Front half of the sleeve that makes a steel tube look like a nurse's arm, the one on the right as seen from the front.

- Datum: the shoulder corner of the tube's centreline. The tube is 15.9 mm in diameter.
- From the robot's shoulder it comes outwards to the datum, bends down, and runs 157 mm to the elbow. From there it runs to the hand's centre, 36 mm inboard, 150 mm forwards and 129 mm down from the elbow. Both bends have a radius of 32 mm on the centreline.
- The hand is a 64 mm ball, fixed on the tube's end.
- The torso's side lies 22 mm inboard of the upper arm's line at the shoulder, falls away above it, and lies 28 mm inboard at the elbow. Outwards there are 40 mm of room.
- A matching back half closes the sleeve round the tube, which is already bent and welded.
- The tube carries the tray. The sleeve sees only knocks and wiping.
- White, with no visible joint. 50 a year.

The arm is a free shape that tapers and bends, seen from close by. At this volume resin printing gives that shape without a mould, and the surface sands and paints well.

The sleeve can't be threaded over a bent tube, so the joint follows the tube's centreline from shoulder to wrist. Each half then goes on from its own side.

The wall is 3 mm. Two solid saddles, each 10 mm long, hold the tube in a 16.3 mm bore, half of it in each shell. One lies 80 to 90 mm below the shoulder corner, the other 60 to 70 mm short of the hand's centre. Set on both sides of the elbow, they fix the sleeve's position and its angle. The 0.2 mm all round is for adhesive. From 47 mm short of the hand's centre down to the ball the sleeve is solid too, with the same bore.

The lower end is hollowed to a 32.2 mm radius and fits over the ball of the hand. It ends 19.5 mm short of the hand's centre, and the back half's designer is asked to end that half there too. The rim is then about 1.5 mm thick at its thinnest, on the inboard side at the joint. If it ended 2 mm further down, it would run out to less than 0.1 mm there, which is too thin to print whole or to stand sanding. At the shoulder it has its half of a 26 mm opening, through which the tube comes in from the torso.

The part in CadQuery (millimetres):

```python
"""Right arm front, drawn in its place on the robot.

The origin is on the floor, midway between the drive wheels; the front is -Y and Z is up.
The shoulder corner of the tube's centreline lies at (203, -17.6, 885).
"""

import math
import cadquery as cq

WALL = 3
BOND = 0.2  # adhesive line
ARM = [(186, -15, 922, 4, 16), (190, -15, 912, 10, 29), (196, -15, 895, 14.5, 39), (201, -15, 850, 19, 45), (204, -15, 790, 22, 44),
       (203, -24, 738, 24, 39), (195, -58, 692, 27, 34), (182, -108, 650, 28, 31), (171, -155, 610, 28, 28)]
ARM_N, ARM_ELBOW, ARM_ELBOW_SPAN = 2.1, 0.54, 0.14  # fullness; place and spread of the bend, as shares of the length
HAND = (167, -168, 599)
HAND_R = 32
SHOULDER_Z, ELBOW_Z, ARM_X = 885, 728, 203  # tube inside the arm
ARM_TUBE = 15.875
ARM_HOLE = 24
SADDLE_T = 10
SADDLE_Z = 805
SADDLE_BACK = 70
RIM_BACK = 19.5  # the sleeve ends this far short of the hand's centre; further down its rim would run out to nothing
TUBE = 19.05
SPINE_Y = -16
SHOULDER_END = 168
ARM_Y = SPINE_Y - TUBE / 2 + ARM_TUBE / 2
BIG = 1000


def fair(rows):
    """A function of 0..1 that runs smoothly through the rows and never overshoots them."""
    steps = [math.dist(a[:3], b[:3]) for a, b in zip(rows, rows[1:])]
    run = [sum(steps[:k]) for k in range(len(rows))]
    rates = [[(v - u) / h for u, v in zip(a, b)] for a, b, h in zip(rows, rows[1:], steps)]
    slopes = [rates[0], *([2 * p * q / (p + q) if p * q > 0 else 0 for p, q in zip(a, b)] for a, b in zip(rates, rates[1:])), rates[-1]]

    def row(s):
        k = min(sum(r <= s * run[-1] for r in run) - 1, len(steps) - 1)
        t, h = (s * run[-1] - run[k]) / steps[k], steps[k]
        return [(1 + 2 * t) * (1 - t) ** 2 * a + t * (1 - t) ** 2 * h * p + t * t * (3 - 2 * t) * b + t * t * (t - 1) * h * q
                for a, b, p, q in zip(rows[k], rows[k + 1], slopes[k], slopes[k + 1])]

    return row


UP = cq.Vector(0, 0, 1)
DOWN = cq.Vector(0, 0, -1)
RIGHT = cq.Vector(1, 0, 0)


def facing(point, way):
    """A plane whose Z points this way, with X level."""
    across = UP.cross(way)
    return cq.Plane(origin=point, xDir=across if across.Length > 1e-6 else RIGHT, normal=way)


def oval(a, b, plane, fullness=2, count=16):
    """An oval wire with half axes a and b."""
    turns = [2 * math.pi * k / count for k in range(count)]
    reach = lambda t: (abs(math.cos(t)) ** fullness + abs(math.sin(t)) ** fullness) ** (-1 / fullness)
    points = [(a * reach(t) * math.cos(t), b * reach(t) * math.sin(t)) for t in turns]
    return cq.Workplane(plane).spline(points, periodic=True, parameters=list(range(count + 1)), makeWire=True).val()


def bore(place, diameter, depth, start=0.0):
    """A round cutter that goes into the work along the place's -Z."""
    return cq.Workplane(place).workplane(offset=-depth).circle(diameter / 2).extrude(depth + start)


ELBOW = cq.Vector(ARM_X, ARM_Y, ELBOW_Z)
FOREARM = (cq.Vector(HAND) - ELBOW).normalized()


def limb(depth):
    """The arm's body, depth under its outside."""
    row, sections = fair(ARM), []
    first, last = (0.04, 0.92) if depth else (0, 1)
    for s in (first + (last - first) * k / 20 for k in range(21)):
        x, y, z, half_width, half_depth = row(s)
        bend = (1 + math.tanh((s - ARM_ELBOW) / ARM_ELBOW_SPAN)) / 2
        way = DOWN + (FOREARM - DOWN) * bend
        plane = cq.Plane(origin=(x, y, z), xDir=RIGHT.cross(way).cross(way), normal=way)
        sections.append(oval(half_width - depth, half_depth - depth, plane, ARM_N))
    return cq.Workplane(obj=cq.Solid.makeLoft(sections))


def arm():
    """The hollow right arm with two saddles for its tube."""
    hand, back = cq.Vector(HAND), FOREARM * -1
    saddles = [facing((ARM_X, ARM_Y, SADDLE_Z), UP), facing(hand - FOREARM * SADDLE_BACK, back)]
    shoulder = facing((SHOULDER_END, ARM_Y, SHOULDER_Z - 5), RIGHT * -1)
    way = ARM_TUBE + 2 * BOND
    room = limb(WALL)
    for place in saddles:
        room = room.cut(bore(place, 120, SADDLE_T))
    return (
        limb(0)
        .cut(room)
        .cut(bore(saddles[0], way, SADDLE_T + 1, 1))
        .cut(bore(saddles[1], way, SADDLE_BACK, 1))
        .cut(bore(facing(hand - FOREARM * RIM_BACK, back), 120, HAND_R))
        .cut(cq.Workplane(origin=HAND).sphere(HAND_R + BOND))
        .cut(bore(shoulder, ARM_HOLE + 2, ARM_X - SHOULDER_END - 8))
    )


def arm_front():
    """The front half; the halves are bonded round the tube, and the seam is filled."""
    beyond = ELBOW + FOREARM * (BIG / 3)
    seam = [(ARM_Y, BIG), (ARM_Y, ELBOW_Z), (beyond.y, beyond.z), (beyond.y, BIG)]
    room = cq.Workplane("YZ").polyline([(y - 0.03, z) for y, z in seam]).close().extrude(BIG / 2)
    return arm().intersect(room)


result = arm_front()
```
